Four keys on a robotic mower's console, to be worked with wet fingers. They must keep rain and a hose out of the electronics below. Heights are in mm above the circuit board.

- Four switches in a row, 18 mm apart, with their tops at 4.5.
- The housing's underside lies at 6 and its outer face at 10. Each key has a round hole through it, 9.4 mm wide below and slightly wider above.
- The keys should stand about 1 mm proud.
- Free room on the board: 40 mm to each side of the row's middle, 14 mm in front of the row's centre line and 11 mm behind it.
- No glue and no extra fasteners: board and housing close on the piece.
- 20,000 a year.

One silicone moulding can be key, spring and seal at once. A mat of 76 x 18 mm joins the four keys. Its rim stands on the board and reaches up to the housing at 6 mm, so both hold it in place. Below, it is hollow, with 1.5 mm walls that leave room for the switches.

Each key has a 10.1 mm foot that is squeezed into the 9.4 mm hole, which seals every key by itself. Above the foot it is 9 mm across and ends 0.8 mm proud.

A key held that tightly cannot slide, so its top does the moving. The key is hollow under a 1.2 mm roof, from which a 3 mm plunger hangs down to the switch at 4.5 mm. A finger bends the roof and pushes the plunger. How firm that feels depends on the rubber's hardness, and should be tried on samples.

CAD program (CadQuery, mm):

```python
"""Keypad. A silicone mat with four keys; its rim stands on the display board, at z = 0."""

import math
import cadquery as cq

CONSOLE_Z = 205
PANEL_RISE = 1
KEY_XS = (-27, -9, 9, 27)
KEY_D = 9
KEY_RISE = 0.8
KEYPAD, KEYPAD_T = (38, 9), 1.5  # half its width and depth
KEY_FOOT_D = 10.1
LID_WALL = 3
BOARD_T = 1.6
DISPLAY_BOARD_Z = 194.4
CORNER_R = 4


def cone(height, angle=1.0):
    """How much a drafted face leans over that height."""
    return height * math.tan(math.radians(angle))


def turned(profile):
    """An outline of radii and heights, turned about z."""
    return cq.Workplane("XZ").polyline(profile).close().revolve(360, (0, 0, 0), (0, 1, 0))


def slab(inset, height):
    """A prism with round corners, inset from the mat's outline, that leans in by 0.1 over its height."""
    return (
        cq.Workplane("XY")
        .rect(2 * (KEYPAD[0] - CORNER_R), 2 * (KEYPAD[1] - CORNER_R))
        .offset2D(CORNER_R - inset)
        .extrude(height, taper=math.degrees(math.atan(0.1 / height)))
    )


top = CONSOLE_Z - LID_WALL - DISPLAY_BOARD_Z - BOARD_T
rise = top + LID_WALL + PANEL_RISE + KEY_RISE
keypad = slab(0, top).cut(slab(KEYPAD_T, top - KEYPAD_T))

key = turned([
    (0, top),
    (KEY_FOOT_D / 2, top),
    (KEY_FOOT_D / 2 - 0.03, top + 1.8),
    (KEY_D / 2, top + 2.6),
    (KEY_D / 2 - 0.1, rise - 0.5),
    (KEY_D / 2 - 0.6, rise),
    (0, rise),
])

# a ring-shaped pocket under each key, around a central post
root, tip = top - KEYPAD_T, rise - 1.2
pocket = turned([
    (3 / 2, root),
    ((KEY_D - 3.6) / 2 + cone(tip - root), root),
    ((KEY_D - 3.6) / 2, tip),
    (3 / 2 + cone(tip - root), tip),
])

for x in KEY_XS:
    keypad = keypad.union(key.translate((x, 0, 0)))
for x in KEY_XS:
    keypad = keypad.cut(pocket.translate((x, 0, 0)))

result = keypad
```
